Inside a granulator's cabinet, control wires run down a corner right next to a spinning pulley. Design a guard that keeps them apart, even if a tie breaks.

Datums: the side wall's inner face, the front panel's inner face and the shelf's top; mm.

- Wires: on the side wall, up to 85 behind the front panel and 27 out from the wall, from 30 to 325 up. Their tie saddles reach 98 behind the panel.
- Pulley: 341 diameter, 387 rpm, near face 36 out. Its centre is 185 behind the panel and 197 up.
- Bearing housing: screw heads on the side wall begin 112 behind the panel.
- Fixing: two M5 studs, 10 long, on the front panel, 43 out, at 55 and 300 up, each with a 6.5 weld collar at its foot.

The guard must come off from the open side of the cabinet for wiring work. 300 a year.

The side wall and front panel already close two sides of the wires, so the guard only adds the other two. One sheet with two folds does it: a 24 mm lip on the front panel, a web running 101 mm back, and a flange turned in toward the side wall.

The web lies 28 to 30 mm out. That clears the wires by 1 mm and the pulley by 6 mm. The flange ends 101 mm behind the panel, 11 mm before the housing's screw heads, and stops 1 mm short of the side wall, so it need not be fixed there. The guard is 305 mm high, from 25 to 330 mm above the shelf.

Galvanised sheet of 2 mm needs no paint and is stiff enough held along one edge. Two 7 mm holes in the lip pass the studs' weld collars, so the lip lies flat. Once the pulley and both nuts are off, the guard lifts from the studs and comes out.

The part in build123d (millimetres):

```python
"""Wire guard.

x runs out from the side wall, y back from the front panel, z up. The part's origin lies 28 out from the wall, on the panel, 25 above the shelf.
The places below count from the machine's origin: there the wall's inner face is at x = 177, the panel's at y = -25 and the shelf's top at z = 360.
"""

import math
from build123d import *

SIDES = (-1, 1)
UP = (0, 0, 1)
RIGHT = (1, 0, 0)
REAR = (0, 1, 0)
HANGS = (Align.CENTER, Align.CENTER, Align.MAX)


def sin(angle):
    return math.sin(math.radians(angle))


def cos(angle):
    return math.cos(math.radians(angle))


def polar(radius, angle):
    return radius * cos(angle), radius * sin(angle)


def heading(a, b):
    return math.degrees(math.atan2(b[1] - a[1], b[0] - a[0]))


def facing(point, way, across=None):
    """A place whose z points the given way."""
    return Plane(origin=point, z_dir=way, x_dir=across or (REAR if way[0] else RIGHT)).location


def lifted(places, by):
    return [place * Pos(0, 0, by) for place in places]


def beside(points, by, closed=False):
    """The line that runs to the left of the given one."""
    line = []
    for k, point in enumerate(points):
        before = heading(points[k - 1], point) if k or closed else heading(point, points[1])
        after = heading(point, points[(k + 1) % len(points)]) if k < len(points) - 1 or closed else before
        turn = (after - before + 180) % 360 - 180
        du, dv = polar(by / cos(turn / 2), before + turn / 2 + 90)
        line.append((point[0] + du, point[1] + dv))
    return line


def nearest(sketch, *points):
    return [sketch.vertices().sort_by_distance((*point, 0))[0] for point in points]


def folded(points, thickness, radius):
    """Section of a folded sheet: one face follows the points, and the metal lies to their left."""
    other = beside(points, thickness)
    with BuildSketch() as section:
        Polygon(*points, *other[::-1], align=None)
        for k in range(1, len(points) - 1):
            left = sin(heading(points[k], points[k + 1]) - heading(points[k - 1], points[k])) > 0
            inside, outside = (other[k], points[k]) if left else (points[k], other[k])
            fillet(nearest(section, inside), radius)
            fillet(nearest(section, outside), radius + thickness)
    return section.sketch


def drill(piece_at, places, d, depth, start=0):
    """Holes in the piece that lies at piece_at, from start to depth below each place."""
    with Locations(*[piece_at.inverse() * place for place in lifted(places, -start)]):
        Cylinder(d / 2, depth - start, align=HANGS, mode=Mode.SUBTRACT)


STUD_HOLE = 7
FRAME_X = 167
FRAME_T = 8
FRAME_OUT = FRAME_X + FRAME_T
CABINET_T = 2
CABINET_FRONT = -27
INSIDE_X = FRAME_OUT + CABINET_T
WIRE_GUARD_X, WIRE_GUARD_Y, WIRE_GUARD_Z, WIRE_GUARD_LIP = 205, 76, (385, 690), 24  # it parts the control wires from the pulley
WIRE_GUARD_AT = Pos(WIRE_GUARD_X, CABINET_FRONT + CABINET_T, WIRE_GUARD_Z[0])
WIRE_GUARD_STUDS = [facing((WIRE_GUARD_X + WIRE_GUARD_LIP - 9, CABINET_FRONT + CABINET_T, z - s * 30), REAR) for s, z in zip(SIDES, WIRE_GUARD_Z)]

deep = WIRE_GUARD_Y - CABINET_FRONT - CABINET_T
with BuildPart() as guard:
    section = [(WIRE_GUARD_LIP, CABINET_T), (CABINET_T, CABINET_T), (CABINET_T, deep), (INSIDE_X + 1 - WIRE_GUARD_X, deep)]
    extrude(folded(section, CABINET_T, CABINET_T), WIRE_GUARD_Z[1] - WIRE_GUARD_Z[0], dir=UP)
    drill(WIRE_GUARD_AT, WIRE_GUARD_STUDS, STUD_HOLE, 0, -CABINET_T)

result = guard.part
```
